A welding robot's hose pack has to be held well above the arm, on a carriage that accelerates at up to 6 m/s². Design the upright that carries it. Sixty are needed a year.

Heights count from the top of its foot flange, a 110 × 100 mm steel plate 12 mm thick. Bought pipe clamps with 70 mm eyes grip the upright at 501, 1,005 and 1,509 mm. At the top, the hose saddle has a sleeve of 71 mm bore that covers 1,730 to 1,890 mm, with 9 mm cross holes at 1,755 and 1,865 mm.

The pack may pull with 200 N in any level direction, 2.1 m above the flange. Some sway is acceptable, but nothing may bend for good. The air carries spatter and grinding dust.

The clamps ask for a round 70 mm outside, and the pull may come from any side, so a round tube suits both. I saw it from 70 × 4 mm S235 tube, which welds readily to the steel flange.

At the foot the pull makes 200 N × 2.1 m = 420 Nm. The section modulus is 12,950 mm³, so the stress is 32 MPa, far below yield. Stiffness matters more: the same pull moves the tube's top about 6 mm, which a hanging hose tolerates.

The length is 1,900 mm, so the tube stands 10 mm out of the saddle's sleeve. Two 9 mm holes go right through at 1,755 and 1,865 mm for the saddle's bolts. They also fix which way the saddle points, which a clamp on a round tube would not. Tube and foot are painted together after welding.

The part in CadQuery (millimetres):

```python
"""Mast."""

import cadquery as cq

CLEAR = {3: 3.4, 4: 4.5, 5: 5.5, 6: 6.6, 8: 9, 10: 11, 12: 13.5, 16: 18.5}
MAST_D = 70
MAST_WALL = 4
MAST_L = 1900
SLEEVE_DROP = 170
SLEEVE_BOLTS_Z = (25, 135)

MAST_HOLES = (
    cq.Workplane("YZ")
    .pushPoints([(0, MAST_L - SLEEVE_DROP + z) for z in SLEEVE_BOLTS_Z])
    .circle(CLEAR[8] / 2)
    .extrude(MAST_D, both=True)
)

result = (
    cq.Workplane("XY")
    .circle(MAST_D / 2)
    .circle(MAST_D / 2 - MAST_WALL)
    .extrude(MAST_L)
    .cut(MAST_HOLES)
)
```
